- Finger nut that presses a tube fitting into a 1/4-28 UNF flat-bottom port (6.35 mm, pitch 0.907 mm).
- Datum: the nut's tip, z = 0, z pointing out of the port. With the fitting seated, the port floor is at z = -2.5 and the port mouth between z = 3.9 and 6.0.
- It pushes a steel ring, 3.7 mm outside, whose back face is at z = 1.5. The face bears between 2.43 and 3.3 mm diameter.
- A 1.59 mm tube runs through and must not turn with the nut.
- A 2.4 mm sleeve on the tube ends at z = 14. The nut must cover that end, and slide back 6 mm before meeting it.
- Torque 150 N mm, at times 300; thrust about 120 and 240 N.
- Room round the axis: 8 mm diameter.
- Splashes of dilute nitric acid and ethanol.
- 4,000 a year.

The port mouth can reach z = 6.0, so a 9 mm thread keeps the grip at least 3 mm clear of it. The grip adds 8 mm, which covers the sleeve's end by 3 mm. It is 6.8 mm across, with 30 flutes 0.2 mm deep for wet fingers.

I mould it in PEEK, which stands the splashes and the thrust: 240 N on the ring's 3.9 mm² is about 61 MPa. Moulding forms the flutes along the pull; splits form the thread.

Inside, a 3.9 mm recess, 1.5 mm deep, centres the ring and pushes it with its floor. The bore is 1.8 mm at its throat, so the nut spins freely on the tube. A 2.8 mm socket takes the sleeve, and a funnel of 30° a side leads the tube in and stops the nut after its 6 mm slide. The hole is drafted 0.5° towards both ends, so two short pins meet at the throat.

The part in OpenSCAD (millimetres):

```openscad
// Nut. The thread starts on z = 0, with the grip above it.

$fn = 96;

THREAD_D = 6.35;
THREAD_L = 9;
GRIP_D = 6.8;
GRIP_L = 8;
GRIP_ROUND = 0.8;
TIP_CHAMFER = 0.6;
RIBS = 30;
FLUTE_W = 0.5;
FLUTE_DEPTH = 0.2;
NUT_BORE = 1.8;
SOCKET_D = 2.8;
SOCKET_L = 9;  // the socket slides back over the relief sleeve
FUNNEL = 30;  // degrees a side: leads the tube from the socket into the bore
SOCKET_CHAMFER = 0.3;
RECESS_D = 3.9;
RECESS_L = 1.5;  // takes the lock ring's body and pushes it with its floor
DRAFT = 0.5;
NUT_L = THREAD_L + GRIP_L;
RELIEF_D = 2.4;

function funnel_z(d) = NUT_L - SOCKET_L + (d - RELIEF_D) / 2 / tan(FUNNEL);
THROAT_Z = funnel_z(NUT_BORE);
SOCKET_Z = funnel_z(SOCKET_D);

lean = tan(DRAFT);
eps = 0.01;

// thread and drafted grip, with the grip's top edge rounded
module body() {
    round_z = NUT_L - GRIP_ROUND;
    round_r = GRIP_D / 2 - lean * (round_z - THREAD_L) - GRIP_ROUND / cos(DRAFT);
    steps = 24;
    rotate_extrude()
        polygon(concat(
            [[0, 0],
             [THREAD_D / 2 - TIP_CHAMFER, 0],
             [THREAD_D / 2, TIP_CHAMFER],
             [THREAD_D / 2, THREAD_L],
             [GRIP_D / 2, THREAD_L]],
            [for (i = [0 : steps])
                let (a = DRAFT + (90 - DRAFT) * i / steps)
                [round_r + GRIP_ROUND * cos(a), round_z + GRIP_ROUND * sin(a)]],
            [[0, NUT_L]]
        ));
}

// grooves between the ribs, leaning with the grip's draft
module flutes() {
    for (i = [0 : RIBS - 1])
        rotate([0, 0, i * 360 / RIBS])
            translate([GRIP_D / 2 - FLUTE_DEPTH + FLUTE_W / 2, 0, THREAD_L])
                rotate([0, -DRAFT, 0])
                    cylinder(h = 2 * GRIP_L, d = FLUTE_W, center = true, $fn = 48);
}

// recess, bore, funnel and socket, drafted toward both ends
module passage() {
    recess_mouth = RECESS_D / 2 + lean * RECESS_L;
    mouth = SOCKET_D / 2 + lean * SOCKET_L;
    rotate_extrude()
        polygon([
            [0, -eps],
            [recess_mouth, -eps],
            [recess_mouth, 0],
            [RECESS_D / 2, RECESS_L],
            [NUT_BORE / 2 + lean * (THROAT_Z - RECESS_L), RECESS_L],
            [NUT_BORE / 2, THROAT_Z],
            [SOCKET_D / 2, SOCKET_Z],
            [mouth, NUT_L - SOCKET_CHAMFER],
            [mouth + SOCKET_CHAMFER, NUT_L],
            [mouth + SOCKET_CHAMFER, NUT_L + eps],
            [0, NUT_L + eps]
        ]);
}

difference() {
    body();
    flutes();
    passage();
}
```
